On top of a robot's forearm a 77 mm hose lies in a loop that shifts as the wrist turns. It needs a tray that keeps it off the motors behind the elbow, out to at least 700 mm back.

Datum: the forearm's mounting plane, x across, y rearward. M6 threads are at x ±38, y 68 and 480. On top, a hose inlet is bolted through at x −88, y 52 and 84. Below, a bracket for the hose guide is bolted at (112, 105) and (140, 135); the guide stands on that bracket at (180, 66), beside the tray and level with its underside. The hose crosses the tray's −x edge at y 300 to 400, and leaves over the +x edge at y 440 to 520 on its way round to the guide.

Keep it light, since the shoulder carries it, and no longer than needed, because the column passes close behind. 1,200 a year.

The tray overhangs its last screws by 260 mm and rides on the forearm, so weight and stiffness both count. In 4 mm aluminium it comes to about 2.2 kg; steel would be over 6 kg.

It is some 290 mm wide and ends at y 740, only 40 mm past what is asked, because of the column. The front corner on the +x side is cut off at an angle, from (40, 8) to (188, 150), so that the hose guide can stand beside it on its bracket.

Along the −x side, from y 250 to the rear end, a 26 mm strip is bent down by 60°. It stiffens the overhang, and gives the hose a rounded edge to cross instead of a cut one. A 6 mm notch ends the bend cleanly.

The +x edge has no such bend, and a plain cut edge would chafe the hose there as the loop shifts. So a push-on rubber edge trim for 4 mm sheet, with a steel clip core that keeps the hose from dragging it off, covers that edge from y 400 to 560, 40 mm past the hose's crossing at each end. It is bought, and goes on after powder-coating, whose oven would spoil it, and before the hose is laid on the tray.

All holes are 6.6 mm, two of them spare. The plate is laser-cut, bent once and powder-coated.

CAD program (FreeCAD, mm):

```python
"""Loop plate."""

import math

import FreeCAD as App
import Part
from FreeCAD import Vector


def grid(us, vs):
    return [(u, v) for u in us for v in vs]


CLEAR = {3: 3.4, 4: 4.5, 5: 5.5, 6: 6.6, 8: 9, 10: 11, 12: 13.5, 16: 17.5, 20: 22}
PLATE_SCREWS = grid((-38, 38), (68, 480))
PLATE_THICKNESS = 4
PLATE_LENGTH = 740
PLATE_OUTLINE = [(-100, 8, 4), (40, 8, 10), (188, 150, 20), (185, PLATE_LENGTH, 60), (-86, PLATE_LENGTH)]  # a bought rubber trim covers the +x edge from y 400 to 560
PLATE_FLANGE = (250, 26, 60)  # where it starts, its width, its angle
PLATE_RELIEF = 6  # the notch at which the bend ends
PLATE_SPARE_HOLES = grid((-17, 17), (31,))
INLET_SCREWS = grid((-88,), (52, 84))
GUIDE_SCREWS = [(112, 105), (140, 135)]


def corners(points):
    """The outline of a polygon whose corners are (u, v, radius)."""
    arcs = []
    for before, corner, after in zip(points[-1:] + points[:-1], points, points[1:] + points[:1]):
        here, r = Vector(corner[0], corner[1], 0), corner[2]
        a = (Vector(before[0], before[1], 0) - here).normalize()
        b = (Vector(after[0], after[1], 0) - here).normalize()
        half = a.getAngle(b) / 2
        setback = r / math.tan(half)
        middle = here + (a + b).normalize() * (r / math.sin(half) - r)
        arcs.append((here + a * setback, middle, here + b * setback))
    edges = []
    for arc, following in zip(arcs, arcs[1:] + arcs[:1]):
        edges.append(Part.Arc(*arc).toShape())
        edges.append(Part.LineSegment(arc[2], following[0]).toShape())
    return Part.Wire(edges)


def folded(blank, x, angle, r, y0, y1, relief):
    """Sheet from its flat blank, bent down from x on, behind the relief. The bend runs from y0 to y1; r is its inner radius."""
    start = x + allowance(angle, r, PLATE_THICKNESS)
    hinge, axis = Vector(x, 0, -r), Vector(0, 1, 0)
    flat = blank.cut(Part.makeBox(500, 1000, PLATE_THICKNESS, Vector(x, relief - 1000, 0)))
    edge = Part.Face(Part.makePolygon([
        Vector(x, y0, 0), Vector(x, y1, 0), Vector(x, y1, PLATE_THICKNESS), Vector(x, y0, PLATE_THICKNESS), Vector(x, y0, 0)]))
    bend = edge.revolve(hinge, axis, angle)
    flange = blank.common(Part.makeBox(500, 1000, PLATE_THICKNESS, Vector(start, relief - 1000, 0)))
    flange = flange.translated(Vector(x - start, 0, 0)).rotated(hinge, axis, angle)
    return flat.fuse([bend, flange]).removeSplitter()


def k_factor(r, thickness):
    return 0.38 if r <= thickness else 0.43 if r <= 3 * thickness else 0.5


def allowance(angle, r, thickness):
    return math.radians(abs(angle)) * (r + k_factor(r, thickness) * thickness)


def plate_flat():
    """The blank. Its x is the plate's -x, and its y runs forward."""
    start, width, angle = PLATE_FLANGE
    edge, end = PLATE_OUTLINE[-1]
    beyond_bend = edge - allowance(angle, PLATE_THICKNESS, PLATE_THICKNESS) - width
    points = PLATE_OUTLINE[:-1] + [(beyond_bend, end, width - 4), (beyond_bend, start, 10), (edge + PLATE_RELIEF, start, 2),
                                   (edge + PLATE_RELIEF, start - PLATE_RELIEF, 2), (PLATE_OUTLINE[0][0], start - PLATE_RELIEF, 10)]
    holes = [Part.makeCylinder(CLEAR[6] / 2, PLATE_THICKNESS + 2, Vector(-x, -y, -1))
             for x, y in PLATE_SCREWS + PLATE_SPARE_HOLES + INLET_SCREWS + GUIDE_SCREWS]
    face = Part.Face(corners([(-x, -y, r) for x, y, r in points]))
    return face.extrude(Vector(0, 0, PLATE_THICKNESS)).cut(holes)


start, width, angle = PLATE_FLANGE
edge, end = PLATE_OUTLINE[-1]
result = folded(plate_flat(), -edge + 0.5, angle, PLATE_THICKNESS, -end, -start, PLATE_RELIEF / 2 - start)
Part.show(result)
```
